- The front cross member of a wooden deck tray on a pond boat. It ties two side rails together, hangs the tray from a cross pipe and carries a bow shelf.
- Datum: middle of the batten's underside.
- Rails: inner faces 246 mm apart, 42 mm high. They can be rebated 4.5 mm deep to suit the batten, and are screwed on at heights of 8 and 20 mm.
- Two metal saddles grip it above and below, 42 mm apart, each with an upright M5 bolt 82 mm from the middle. The pipe's surface is 14 mm ahead of the bolts.
- Deck: 4 mm thick, underside at 30 mm, entering from behind.
- Shelf: 9 mm thick, below, held 40 mm either side of the middle. A hand on the bow can pull each of these points down with 184 N.
- Outdoors, wet. Five a year.

This is a straight bar with holes and one groove, so it is sawn from pine, grooved on the router and painted. Pine is light and takes the shelf's screws directly.

Length is 255 mm: the 246 mm between the rails plus 4.5 mm into each rebate. Height is the saddles' 42 mm.

The bolt holes settle the thickness. At 18 mm, a 5.5 mm hole leaves 6.25 mm of wood on each side. The deck's groove takes 4.5 mm of that at the rear, leaving 1.75 mm. A 15 mm batten would leave almost nothing. The groove is 4.2 mm high for the 4 mm deck.

At worst the rails hold the batten up at its ends, and the shelf's pull bends it with 184 N x 85 mm = 15.6 N m, about 3 MPa. Pilot holes of 2.3 mm, 23 mm deep, keep the screws from splitting the wood, in the ends and underneath.

The part in FreeCAD (millimetres):

```python
"""Fore batten."""

import FreeCAD as App
import Part
from FreeCAD import Vector

ARCH_D = 42
TRAY_W = 270
TRAY_H = ARCH_D
RAIL_T, BATTEN_T = 12, 18
DECK_T, DECK_LEVEL = 4, 30  # its underside above the tray's
GROOVE_W = DECK_T + 0.2
GROOVE_DEPTH = 4.5
BEARER_L = TRAY_W - 2 * RAIL_T
BATTEN_L = BEARER_L + 2 * GROOVE_DEPTH
BATTEN_SCREWS = (8, 20)
WOOD_PILOT = 2.3
PILOT_DEPTH = 23
SADDLE_Y = 82
SHELF_SCREW_Y = 40
M5_CLEAR = 5.5
SIDES = (-1, 1)


def block(x, y, z):
    """A box between two values along each axis."""
    return Part.makeBox(x[1] - x[0], y[1] - y[0], z[1] - z[0], Vector(x[0], y[0], z[0]))


def both(size):
    return (-size / 2, size / 2)


def cross_timber(length, thickness, height, end_screws, carries_shelf):
    """A timber along x with pilot holes in its ends, and underneath if the shelf is screwed to it."""
    timber = block(both(length), both(thickness), (0, height))
    pilots = [
        Part.makeCylinder(WOOD_PILOT / 2, PILOT_DEPTH, Vector(s * length / 2, 0, z), Vector(-s, 0, 0))
        for s in SIDES
        for z in end_screws
    ]
    if carries_shelf:
        pilots += [Part.makeCylinder(WOOD_PILOT / 2, PILOT_DEPTH, Vector(s * SHELF_SCREW_Y, 0, 0)) for s in SIDES]
    return timber.cut(pilots)


carries_shelf = True

part = cross_timber(BATTEN_L, BATTEN_T, TRAY_H, BATTEN_SCREWS, carries_shelf)
part = part.cut(
    block(both(BATTEN_L), (BATTEN_T / 2 - GROOVE_DEPTH, BATTEN_T / 2), (DECK_LEVEL, DECK_LEVEL + GROOVE_W))
)
part = part.cut([Part.makeCylinder(M5_CLEAR / 2, TRAY_H, Vector(s * SADDLE_Y, 0, 0)) for s in SIDES])

result = part
Part.show(result)
```
